This upright carries the gear case of a pedal trainer above its frame.

- Datum: centre of its foot; x to the rear, y to the right, z up.
- Frame: a 40 x 15 steel tube runs along x, its side at y = -10, from z = 0 to 15. The upright is welded to that side.
- Gear case: bears on the face at y = -10, with four M6 screws at x = ±16, z = 79 and 129, put in from the right through 10 mm steel sleeves.
- Right cover: two M3 screws from the right at x = 0, z = 89 and 125. Its inner wall is at y = 17.
- A resistor's plate is welded to the front edge at x = -25, from z = 26 to 82, and sheds heat into the upright.
- Load: 500 N down at y = -177, up to 88 before or behind the axis, reversing each turn.
- Yearly need: 2,000.

The load bends the upright sideways with 500 x 0.177 = 89 N m. A rectangular tube of 50 x 20 x 3 has a section modulus of 2.33 cm³ that way, so the stress is 38 MPa, or about 61 across the lower sleeve holes. The fore-and-aft moment of 44 N m adds 10 to 14 MPa. That is low for S235, which leaves room for the weld at the foot, where the reversing load matters most.

A solid bar of the same outline would weigh about 1.1 kg; the tube weighs about 0.4. A tube would be crushed by the M6 screws, though, so four 10.1 mm holes go through both walls for the sleeves, which take the clamping force.

The tube is sawn 138 long, which leaves 4 mm of metal above the upper holes. The two M3 holes are tapped through the right wall only, where 3 mm gives six threads. All holes are made in one jig, since they set the gear case and the cover to each other.

CAD program (CadQuery, mm):

```python
"""Post. Its foot lies on z = 0."""

import cadquery as cq

SIDES = (1, -1)
DECK_TOP = 16
HAT_H = 30
FLOOR_W = DECK_TOP + HAT_H
TUBE_WALL, TUBE_R = 1.5, 2
BAR_H = 15
KEEL_LOW = FLOOR_W + BAR_H
SLEEVE_HOLE = 10.1
POST_W, POST_D, POST_WALL, POST_TOP = 50, 20, 3, 199
POST_SCREWS = (150, 186)
FRAME_THREAD = 3
HUB_W = 220
CASE_BOLTS = [(s * 16, y) for y in (-30, -80) for s in SIDES]


def rounded_box(length, width, height, radius):
    return cq.Workplane("XY").rect(length, width).extrude(height).edges("|Z").fillet(radius)


def tube(width, height, wall, length):
    """A rectangular steel tube."""
    outer = rounded_box(width, height, length, TUBE_R + wall - TUBE_WALL)
    inner = rounded_box(width - 2 * wall, height - 2 * wall, length, TUBE_R - TUBE_WALL)
    return outer.cut(inner)


sleeve_holes = (
    cq.Workplane("XZ")
    .pushPoints([(x, HUB_W + y - KEEL_LOW) for x, y in CASE_BOLTS])
    .circle(SLEEVE_HOLE / 2)
    .extrude(POST_D, both=True)
)
screw_holes = (
    cq.Workplane("XZ")
    .pushPoints([(0, w - KEEL_LOW) for w in POST_SCREWS])
    .circle(FRAME_THREAD / 2)
    .extrude(-POST_D / 2)
)

post = tube(POST_W, POST_D, POST_WALL, POST_TOP - KEEL_LOW).cut(sleeve_holes).cut(screw_holes)

result = post
```
